Cover for the rear of a data jack. It keeps eight punched-down wires in their slots and must let the installer see them. Depths run from the tower tops, on which it rests; positions from the centre.

- Towers: two rows, faces 4.37 and 8.63 mm from centre at the tops.
- Wire slots: at ±2.6 and ±5.8 mm across; floors at depth 4.6; insulation up to 1.3 mm.
- Each slot has an inner groove 1.4 wide and 0.8 deep, and an outer anvil 1.6 wide, standing out 0.5 from depth 4.6.
- Middle towers: outer dimples, spherical, radius 1.8, centred 10.15 from centre at depth 4.1.
- Skirts may reach depth 5.5; outline within 16.6 x 20 mm.
- Cable: jacket 5 to 6 mm, arriving centrally from behind; the cover must also pass sideways over its stripped pairs.
- On and off by hand. V-0, indoors; 2,000,000 a year.

Seeing the wires and springing over the dimples both point to clear polycarbonate, V0 grade, moulded in a polished tool.

The plate is 16.0 x 19.8 x 1.2 mm. Its 6.2 mm hole takes the largest jacket; a side throat of 4.6 mm passes the loose pairs but not the jacket.

Eight ribs, 1.1 mm wide, run in the inner grooves and end at depth 3.3, leaving exactly 1.3 mm for the insulation. A wall inside each row arches over the wires at the same depth.

The outer skirts are 5.3 mm long, notched 1.8 mm wide round the anvils and slit into fingers. Each middle finger carries a dome and must spring about 0.33 mm. At 1.15 mm thick and 4.1 mm to the dome, the strain is 1.5 x 1.15 x 0.33 / 4.1² = 3.4%, below polycarbonate's yield of about 6%, but repeated use must be tested. Windows in the plate let the tool core the domes without slides.

The part in CadQuery (millimetres):

```python
"""Cap. The plate lies below z = 0, and skirts and ribs rise from it."""

from math import asin, cos, radians, sqrt, tan
import cadquery as cq

DRAFT = 0.5
WALL = 1.0
PLAY = 0.05
EASE = 0.3
NIP = 0.03  # by which a piece is drawn into what it grips
LAP = 0.4
BASE_T, ROW_Y, ROW_T, TOWER_TOP = 2.6, 6.5, 4.4, 11.1
SLOT_X = [-5.8, -2.6, 2.6, 5.8]
SLOT_FLOOR = 6.5
DIMPLE_R = 1.8
DIMPLE_D = 0.35
DIMPLE_AT = 7.0
CAP_W, CAP_H, CAP_T, CAP_R, CAP_EDGE = 16.0, 19.8, 1.2, 0.6, 0.5
SKIRT_L, SLIT_W, NOTCH_W, NOTCH_L, INNER_W, WINDOW_W, WINDOW_H = 5.3, 0.6, 1.8, 1.0, 15.2, 2.6, 1.5
CABLE_D, EYE_D, EYE_X, THROAT, FLARE_AT, ENTRY = 6.2, 3.4, 3.5, 4.6, 5.0, 5.8
RIB_W, RIB_H, WIRE_D, WIRE_WAY = 1.1, 0.6, 1.3, 13.2  # room for the insulation of 22 AWG
ROW_IN, ROW_OUT = ROW_Y - ROW_T / 2, ROW_Y + ROW_T / 2
DIMPLE_Y = ROW_OUT - DIMPLE_D + DIMPLE_R
SLOPE = tan(radians(DRAFT))


def both_sides(half):
    """The corners of an outline that is symmetric about its y axis."""
    return half + [(-x, y) for x, y in half[::-1]]


def cable_way():
    """The cap's cable hole, drawn out on one side. The cap goes on the cable before it is wired: end on, or sideways over the stripped pairs."""
    lean = (CABLE_D - EYE_D) / 2 / EYE_X
    (x1, y1), (x2, y2) = [(x - d / 2 * lean, d / 2 * cos(asin(lean))) for x, d in ((0, CABLE_D), (-EYE_X, EYE_D))]
    throat_x = sqrt(CABLE_D**2 - THROAT**2) / 2
    return (
        cq.Workplane("XY")
        .moveTo(CAP_W / 2, ENTRY / 2)
        .lineTo(FLARE_AT, THROAT / 2)
        .lineTo(throat_x, THROAT / 2)
        .threePointArc((0, CABLE_D / 2), (x1, y1))
        .lineTo(x2, y2)
        .threePointArc((-EYE_X - EYE_D / 2, 0), (x2, -y2))
        .lineTo(x1, -y1)
        .threePointArc((0, -CABLE_D / 2), (throat_x, -THROAT / 2))
        .lineTo(FLARE_AT, -THROAT / 2)
        .lineTo(CAP_W / 2, -ENTRY / 2)
        .close()
        .val()
    )


def cap_windows():
    """Two windows in the cap's plate, through which its detents are cored."""
    y = ROW_OUT + 3 * PLAY - WINDOW_H / 2
    return (
        cq.Workplane("XY", origin=(0, 0, -CAP_T))
        .pushPoints([(0, -y), (0, y)])
        .rect(WINDOW_W, WINDOW_H)
        .extrude(CAP_T + TOWER_TOP - DIMPLE_AT, taper=DRAFT)
    )


def detents():
    y = DIMPLE_Y - NIP
    return (
        cq.Workplane("XY", origin=(0, 0, TOWER_TOP - DIMPLE_AT))
        .pushPoints([(0, -y), (0, y)])
        .sphere(DIMPLE_R)
        .intersect(cq.Workplane("XY").box(CAP_W, 2 * ROW_OUT + LAP, 2 * SKIRT_L))
    )


wire_top = TOWER_TOP - SLOT_FLOOR - WIRE_D
grip = ROW_IN + (TOWER_TOP - BASE_T) * SLOPE + NIP

plate = (
    cq.Sketch()
    .rect(CAP_W, CAP_H)
    .face(cable_way(), mode="s")
    .vertices("<X or >X")
    .fillet(CAP_R)
    .reset()
)
cap = cq.Workplane("XY").placeSketch(plate).extrude(-CAP_T)
cap = cap.faces("<Z").edges().fillet(CAP_EDGE)

# a skirt outside each row, notched round the anvils and slit into fingers; the middle ones spring, and carry a domed detent each
skirts = (
    cq.Sketch()
    .rect(CAP_W, CAP_H)
    .vertices()
    .fillet(CAP_R)
    .reset()
    .rect(CAP_W, 2 * (ROW_OUT + PLAY), mode="s")
)
cap = cap.union(cq.Workplane("XY").placeSketch(skirts).extrude(SKIRT_L, taper=DRAFT))

half = [(SLIT_W / 2 - wire_top * SLOPE, 0), (SLIT_W / 2, wire_top), (NOTCH_W / 2, SKIRT_L - NOTCH_L), (NOTCH_W / 2, SKIRT_L)]
notches = cq.Workplane("XZ")
for column in SLOT_X:
    notches = notches.polyline([(column + x, z) for x, z in both_sides(half)]).close()
cap = cap.cut(notches.extrude(CAP_H / 2, both=True))
cap = cap.cut(cap_windows()).union(detents())

# a wall inside each row, with a lead-in for the towers; it arches over all four wires, whichever way they come
walls = (
    cq.Sketch()
    .rect(INNER_W, 2 * grip)
    .rect(INNER_W, THROAT, mode="s")
    .face(plate, mode="i")
)
cap = cap.union(cq.Workplane("XY").placeSketch(walls).extrude(SKIRT_L, taper=DRAFT))
cap = cap.cut(cq.Workplane("XY", origin=(0, 0, wire_top)).rect(WIRE_WAY, 2 * ROW_Y).extrude(SKIRT_L))
cap = (
    cap.edges("|X")
    .filter(lambda e: e.Center().z > WALL and abs(abs(e.Center().y) - grip) < 2 * PLAY)
    .chamfer(EASE)
)

# eight ribs run in the towers' inner grooves and keep the wires down
ribs = (
    cq.Workplane("XY")
    .pushPoints([(x, y) for x in SLOT_X for y in (-grip, grip)])
    .rect(RIB_W, 2 * RIB_H)
    .extrude(wire_top, taper=DRAFT)
)

result = cap.union(ribs)
```
